Wanted: the shaft of an outrunner motor that lifts a drone. Heights are along its axis, z up.

It turns in two bearings of 12 mm bore, at z = 14 to 20 and z = 30 to 36. A wave washer preloads their inner rings from above, so these must be able to slide. The rotor's bell has a 13 mm bore from z = 36.8 to 45 and has to stay fixed on the shaft. The propeller lies on the bell's top at z = 45 and is centred by a 16 mm hole, 3.5 mm deep. Below, a closed cover leaves room down to z = 9.6.

The propeller pulls the bell upward with 150 N. Motor torque goes from the bell straight into the propeller. Damp air reaches the shaft. 12,000 a year.

Since the torque bypasses it, the shaft only has to locate the rotor and hold 150 N of lift. The bell pulls up, so I give the shaft a head above it, 15.95 mm across and 3 high. The same head centres the propeller. At the lower end a groove just under the bearing, 9 mm in diameter, takes a snap-on clip, which passes the lift into the inner ring.

The journal is 12 mm, a push fit that lets the washer move the rings. The bell's seat is 13.04 mm, a press of 0.04. That step lets the journal pass the bell's bore freely, so only the last 8 mm are pressed.

I turn it from 303 stainless bar, which resists damp and cuts well. One chucking keeps journal, seat and head concentric, and journal and seat are then ground.

The model, in CadQuery:

```python
"""Motor shaft."""

import cadquery as cq

SHAFT_D = 12
BEARING_W = 6
BEARING_Z = 14
SPACER_L = 10
UPPER_BEARING_Z = BEARING_Z + BEARING_W + SPACER_L
BEARING_TOP = UPPER_BEARING_Z + BEARING_W
BELL_TOP = 45
BELL_BORE = 13
PRELOAD_GAP = 0.8
PILOT_D, PILOT_H, PILOT_LEAD, SHAFT_END, CLIP_GROOVE, PRESS = 16, 3, 0.5, 10.8, (9, 1.15), 0.04  # groove for a DIN 6799 clip

BELL_NOSE_Z = BEARING_TOP + PRELOAD_GAP
SHAFT_PROFILE = [(SHAFT_D / 2 - 0.5, SHAFT_END), (SHAFT_D / 2, SHAFT_END + 0.5), (SHAFT_D / 2, BELL_NOSE_Z), ((BELL_BORE + PRESS) / 2 - 0.3, BELL_NOSE_Z),
                 ((BELL_BORE + PRESS) / 2, BELL_NOSE_Z + 0.8), ((BELL_BORE + PRESS) / 2, BELL_TOP), (PILOT_D / 2 - 0.025, BELL_TOP),
                 (PILOT_D / 2 - 0.025, BELL_TOP + PILOT_H - PILOT_LEAD), (PILOT_D / 2 - 0.025 - PILOT_LEAD, BELL_TOP + PILOT_H)]

d, wide = CLIP_GROOVE
groove = cq.Workplane("XY").workplane(offset=BEARING_Z - wide).circle(SHAFT_D).circle(d / 2).extrude(wide)
shaft = (
    cq.Workplane("XZ")
    .polyline([(0, SHAFT_END), *SHAFT_PROFILE, (0, BELL_TOP + PILOT_H)])
    .close()
    .revolve(360, (0, 0, 0), (0, 1, 0))
    .cut(groove)
)

result = shaft
```
